Technicians reach the fuses and isolator of a restaurant robot through an opening in its rear skirt, and this door covers it. The skirt is bowed outward to a 900 mm radius; its opening is 200 wide and 104 high with 10 mm corners, centred 240 above the floor, and an M4 thread sits 114 to each side of the centre at the same height. The door carries no load beyond a knock, must come off without tools, must shed drips from spilled food, and is needed 100 times a year.

A hinged door would need room and more pieces, so this is a plain lift-off cover held at its two ends. I make it from 1.5 mm aluminium, laser cut and rolled to the skirt's 900 mm radius so that it lies flat on the outside.

At 260 x 130 it laps the opening by 30 mm at each end and 13 above and below. The end laps hold the screws, whose 4.5 mm holes are centred 114 from the middle, 14 outside the opening. The upper lap leads most drips down over the face, though without a seal a little may creep behind it. Thumb screws fit these holes, so no tool is needed.

The corners are rounded to 6 mm and the cut edges broken 0.25, because the door is handled whenever a fuse is changed.

The model, in FreeCAD:

```python
"""Service door. Rolled to lie on the rear skirt, but drawn as if at the robot's front, with its outside toward -y; it is turned half round in the robot.
The origin is in the robot's middle, 480 in from the door's inner face. z = 0 is the door's middle, 240 above the floor."""

import math
import FreeCAD as App
import Part
from FreeCAD import Vector

SIDES = (1, -1)  # left, right
CLEAR = {3: 3.4, 4: 4.5, 5: 5.5, 6: 6.6, 8: 9}  # clearance holes, ISO 273 medium
EDGE_BREAK = 0.25  # pieces that hands meet, and that are too large to tumble, have their cut edges brushed to this at the bench
SQUARE_HOLE = 10  # holes under this size keep their square edge, for screw heads and clinch nuts
HALF_L = 480  # from the robot's middle to the outside of the skirt's bow
BOW_R = 900
SHEET_T = 1.5  # the door's thickness
DOOR = (260, 130)
DOOR_ANGLE = 7.8
DOOR_SCREW_X = 114


def cut_edges(sheet, t):
    """The edges that the laser leaves on both sides of a sheet of thickness t, but those of small holes."""
    sides = [face for face in sheet.Faces if 2 * face.Area > t * sum(edge.Length for edge in face.Edges)]
    edges = [edge for face in sides for edge in face.Edges]
    return [edge for edge in edges if sum(edge.isSame(other) for other in edges) == 1
            and not (edge.isClosed() and edge.Length < math.pi * SQUARE_HOLE)]


def on_bow(x, z, out=0):
    """The place on the bowed front, so far out from the skirt, and the direction square to it."""
    way = Vector(x, -math.sqrt(BOW_R ** 2 - x ** 2), 0) / BOW_R
    return Vector(0, BOW_R - HALF_L, z) + way * (BOW_R + out), way


def bowed(r, side):
    """Edges of one face of the door's section: an arc with a flat at each end, drawn toward the given side."""
    middle = Vector(0, BOW_R - HALF_L, -DOOR[1] / 2)
    bends = [middle + Vector(s * r * math.sin(angle), -r * math.cos(angle), 0) for s in (-side, side)]
    ends = [p + Vector(s * flat * math.cos(angle), flat * math.sin(angle), 0) for s, p in zip((-side, side), bends)]
    return [
        Part.LineSegment(ends[0], bends[0]).toShape(),
        Part.Arc(bends[0], middle + Vector(0, -r, 0), bends[1]).toShape(),
        Part.LineSegment(bends[1], ends[1]).toShape(),
    ], ends


brushed = True

t, x, angle = SHEET_T, DOOR[0] / 2, math.radians(DOOR_ANGLE)
flat = x / math.cos(angle) - (BOW_R + t / 2) * math.tan(angle)  # straight length beyond the bow

outer, outer_ends = bowed(BOW_R + t, 1)
inner, inner_ends = bowed(BOW_R, -1)
section = Part.Wire([
    *outer,
    Part.LineSegment(outer_ends[1], inner_ends[0]).toShape(),
    *inner,
    Part.LineSegment(inner_ends[1], outer_ends[0]).toShape(),
])
door = Part.Face(section).extrude(Vector(0, 0, DOOR[1]))
door = door.makeFillet(6, [edge for edge in door.Edges if abs(edge.Length - t) < 0.01])
for s in SIDES:
    door = door.cut(Part.makeCylinder(CLEAR[4] / 2, 4 * t, *on_bow(s * DOOR_SCREW_X, 0, -2 * t)))
if brushed:
    door = door.makeChamfer(EDGE_BREAK, cut_edges(door, SHEET_T))

result = door
Part.show(result)
```
